A small drone's pusher motor needs a removable carrier that also closes the top of the pod's stern; 50 are needed a year. Measured from the point where the motor's axis meets the pod's rear face, the rebate for it runs 48 mm forward and 32 mm down, 0.9 mm deep and with a 10 mm radius at its lower front corner, and the opening inside the rebate runs 35 mm forward and 28 mm down; at the rear and round the upper thread the rebate is cut down to the threads' faces; the pod's outline there is 29 mm wide at the rear, 21 mm at the height of the lower thread, and 42 mm wide 38 mm ahead, with its back 15 to 17.5 mm above the axis. M2.5 threads wait in the pod 40.5 mm ahead and 14 mm up, facing up, and 2.6 mm ahead and 23 mm down, facing aft. The motor has a 30 mm backing plate, M3 screws 19 mm apart upright and 16 mm across in 4.5 mm spacers, and three 2.3 mm leads with 3.5 mm plugs; it pushes forward with up to 11 N.

The piece must carry on the pod's curved surface and hold a motor, so I print it in PA12, standing on its rear wall. The skin is 0.8 mm and lies flush in the rebate.

The rear wall is 2.5 mm. Thrust acts 23 mm above the lower screw, which makes 253 N mm. Even if this wall alone carried that, at the screw hole it would see about 13 MPa.

Nylon creeps under a screw's preload, so the four motor holes are 4.7 mm and let the metal spacers through. An 8.5 mm hole, 11 mm from the axis, passes the leads with their plugs on: two leads and one plug at a time. A 7 mm hole clears the shaft's end.

The upper screw sits in an oval dish 1.4 mm deep, so that its head doesn't stand in the air, with a 2 mm wall under it.

The model, in build123d:

```python
"""Cowl. Carries the pusher's motor. x runs forward, y left and z up; the motor's axis meets the pod's rear face at x = -238, z = 174."""

import math
from bisect import bisect
from functools import cache
from itertools import accumulate
from build123d import *

UP, DOWN, AHEAD, AFT, LEFT, RIGHT = (Vector(v) for v in ((0, 0, 1), (0, 0, -1), (1, 0, 0), (-1, 0, 0), (0, 1, 0), (0, -1, 0)))
SKIN = 0.8
BOND = 0.1  # play round the motor's spacers
SEAM = 0.4  # gap round a cover
FULLNESS = 2.3  # of the hulls' sections; 2 is an ellipse
CLEAR = {2: 2.4, 2.5: 2.9, 3: 3.4, 4: 4.5}  # clearance holes, by thread
NOSE_X, NOSE_Z, STERN_X = 374, 135.5, -238
POD = ((NOSE_X - 0.2, NOSE_Z - 3, NOSE_Z + 3, 3, 3, 3, 0.5, 0.5),
       (368, 121, 149, 16, 16, 16, 0.5, 0.5),
       (352, 107, 160, 30, 30, 30, 0.5, 0.5),
       (320, 92, 173, 44, 44, 44, 0.5, 0.5),
       (270, 80, 185, 56, 57, 56, 0.49, 0.48),
       (200, 71, 192, 61, 62, 62, 0.47, 0.44),
       (100, 67, 193, 61, 63, 63, 0.45, 0.4),
       (0, 66, 191.5, 53, 60, 58, 0.45, 0.37),
       (-75, 65, 189.5, 36, 50, 45, 0.42, 0.33),
       (-150, 57, 190.5, 21, 31, 28, 0.23, 0.21),
       (-200, 45.5, 191.5, 16, 17, 21.5, 0.11, 0.145),
       (STERN_X, 49, 189, 14, 7, 15.5, 0.09, 0.105))
COWL_X = -190
COWL_Z = 142
COWL_SCREW_X, COWL_SCREW_Z = -197.5, 151  # one screw from above and one from behind
COWL_DISH, COWL_PAD = (11, 7, 1.4), 2  # the oval dish round the upper screw, and the wall under it
FIREWALL_WALL = 2.5
PHASE_HOLE = (11, 8.5)
SPACER_D = 4.5
MOTOR_HOLES = [(9.5, 0), (-9.5, 0), (0, 8), (0, -8)]  # the standard 16 x 19 M3 motor base
MOTOR_RELIEF_D = 7
PUSHER_Z = 174


def block(x0, x1, y0, y1, z0, z1):
    return Solid.make_box(x1 - x0, y1 - y0, z1 - z0, Plane((x0, y0, z0)))


def rod(start, end, d):
    way = Vector(end) - Vector(start)
    return Solid.make_cylinder(d / 2, way.length, Plane(start, z_dir=way))


def hull_pace(rows, x):
    """A measure along the hull that is dense where a nose is round."""
    return math.sqrt((NOSE_X if rows is POD else rows[0][0] + 100) - x)


def hull_row(rows, x):
    """The row at x, on smooth curves through the given ones."""
    at, s = [hull_pace(rows, r[0]) for r in rows], hull_pace(rows, x)
    k = min(max(bisect(at, s) - 1, 0), len(rows) - 2)
    step = at[k + 1] - at[k]
    t = (s - at[k]) / step

    def slope(j, i):
        a, b = max(j - 1, 0), min(j + 1, len(rows) - 1)
        return step * (rows[b][i] - rows[a][i]) / (at[b] - at[a])

    return (x, *((1 + 2 * t) * (1 - t) ** 2 * rows[k][i] + t * (1 - t) ** 2 * slope(k, i) + t * t * (3 - 2 * t) * rows[k + 1][i] + t * t * (t - 1) * slope(k + 1, i) for i in range(1, 8)))


def hull_width(row, z, wall=0.0):
    """Half width of a row at height z."""
    _, belly, back, low, middle, high, round_low, round_high = row
    u = (z - belly - wall) / (back - belly - 2 * wall)
    end, cap = (low, max(1 - u / min(round_low, 0.5), 0)) if u < 0.5 else (high, max(1 - (1 - u) / min(round_high, 0.5), 0))
    return (middle - wall + (end - middle) * math.cos(math.pi * u) ** 2) * max(1 - cap**FULLNESS, 0) ** (1 / FULLNESS)


@cache
def hull_rim(rows, x, count=20):
    """Evenly spaced points from belly to back on the left side."""
    row = hull_row(rows, x)
    heights = [row[1] + (row[2] - row[1]) * (1 - math.cos(k * math.pi / 300)) / 2 for k in range(301)]
    fine = [(hull_width(row, z) if 0 < k < 300 else 0, z) for k, z in enumerate(heights)]
    run = [0, *accumulate(math.dist(a, b) for a, b in zip(fine, fine[1:]))]
    spots = [(bisect(run, s := run[-1] * k / count) - 1, s) for k in range(1, count)]
    between = [[a + (b - a) * (s - run[i]) / (run[i + 1] - run[i]) for a, b in zip(fine[i], fine[i + 1])] for i, s in spots]
    return [Vector(x, *p) for p in (fine[0], *between, fine[-1])]


def hull_section(rows, x, wall=0.0, keep_x=False):
    """The hull's outline across x; with a wall, the outline that lies so far under its surface."""
    points = hull_rim(rows, x)
    if wall:
        ahead = [(p - q) / 0.05 for p, q in zip(points, hull_rim(rows, x - 0.05))]
        around = [Vector(0, 1, 0), *(b - a for a, b in zip(points, points[2:])), Vector(0, -1, 0)]
        sunk = [p + a.cross(r).normalized() * wall for p, a, r in zip(points, ahead, around)]
        level = x if keep_x else sum(p.X for p in sunk) / len(sunk)
        points = [p + a * (level - p.X) for p, a in zip(sunk, ahead)]
    step = (points[1] - points[0]).length
    sides = [Edge.make_spline([Vector(p.X, s * p.Y, p.Z) for p in points], [(0, s * step, 0), (0, -s * step, 0)], parameters=list(range(len(points))), scale=False) for s in (1, -1)]
    return Wire(sides)


@cache
def hull(rows, wall=0.0):
    """The smooth body through the rows; with a wall, the room in it."""
    count = 26 if rows is POD else 10
    first, last = hull_pace(rows, rows[0][0]), hull_pace(rows, rows[-1][0])
    steps = [*range(count), *([count - 0.5] if rows is POD else []), count]  # closer at the stern, where the keel turns
    places = [rows[0][0] + first**2 - (first + (last - first) * k / count) ** 2 for k in steps]
    return Solid.make_loft([hull_section(rows, x, wall) for x in places])


def prism(outline, start, end):
    """A flat outline, drawn out along its normal from start to end."""
    face = outline.faces()[0] if not isinstance(outline, Wire) else Face(outline)
    way = max((UP, LEFT, AHEAD), key=lambda v: abs(v.dot(face.normal_at())))
    return Solid.extrude(face.moved(Location(way * (start - way.dot(face.center())))), way * (end - start))


def facing(at, way):
    """A place whose z points along way."""
    return Plane(at, z_dir=way).location


FIREWALL_AT = Plane((STERN_X, 0, PUSHER_Z), x_dir=UP, z_dir=AFT).location
COWL_SEATS = [facing((COWL_SCREW_X, 0, round(hull_row(POD, COWL_SCREW_X)[2] - COWL_DISH[2], 1)), UP), facing((STERN_X, 0, COWL_SCREW_Z), AFT)]
PHASE_PORT = Rot(0, 0, 135) * Pos(PHASE_HOLE[0], 0)  # on the firewall


def cowl_prism(front, bottom):
    with BuildSketch(Plane.XZ) as side:
        Polygon((STERN_X - 10, COWL_Z - bottom), (COWL_X + front, COWL_Z - bottom), (COWL_X + front, 215), (STERN_X - 10, 215), align=None)
        fillet(side.vertices().group_by(Axis.X)[-1].sort_by(Axis.Y)[0], 10 + bottom)
    return prism(side.sketch, -50, 50)


def cowl_dish(grow, z0, z1):
    with BuildSketch() as plan:
        SlotOverall(COWL_DISH[0] + 2 * grow, COWL_DISH[1] + 2 * grow)
    return Pos(COWL_SEATS[0].position) * prism(plan.sketch, z0, z1)


def cowl_bosses(grow=0.0):
    """What thickens the cowl's inside: the firewall, and the wall under its rear screw."""
    return block(STERN_X - 5, STERN_X + FIREWALL_WALL + grow, -30, 30, COWL_Z - 3, 215)


def motor_holes(leads, lead_d, screw_d=CLEAR[3]):
    with BuildSketch() as holes:
        Circle(MOTOR_RELIEF_D / 2)
        with Locations(*MOTOR_HOLES):
            Circle(screw_d / 2)
        with Locations(*leads):
            Circle(lead_d / 2)
    return holes.sketch


with BuildPart() as cowl:
    add(hull(POD) & cowl_prism(-SEAM, -SEAM))
    add(hull(POD, SKIN).cut(cowl_bosses(), cowl_dish(1, -COWL_PAD, 3)), mode=Mode.SUBTRACT)
    add([cowl_dish(0, 0, 3), *(p * rod((0, 0, 1), (0, 0, -4), CLEAR[2.5]) for p in COWL_SEATS)], mode=Mode.SUBTRACT)
    with BuildSketch(Plane(FIREWALL_AT)):
        add(motor_holes([PHASE_PORT], PHASE_HOLE[1], SPACER_D + 2 * BOND))
    extrude(amount=-FIREWALL_WALL, mode=Mode.SUBTRACT)

result = cowl.part
```
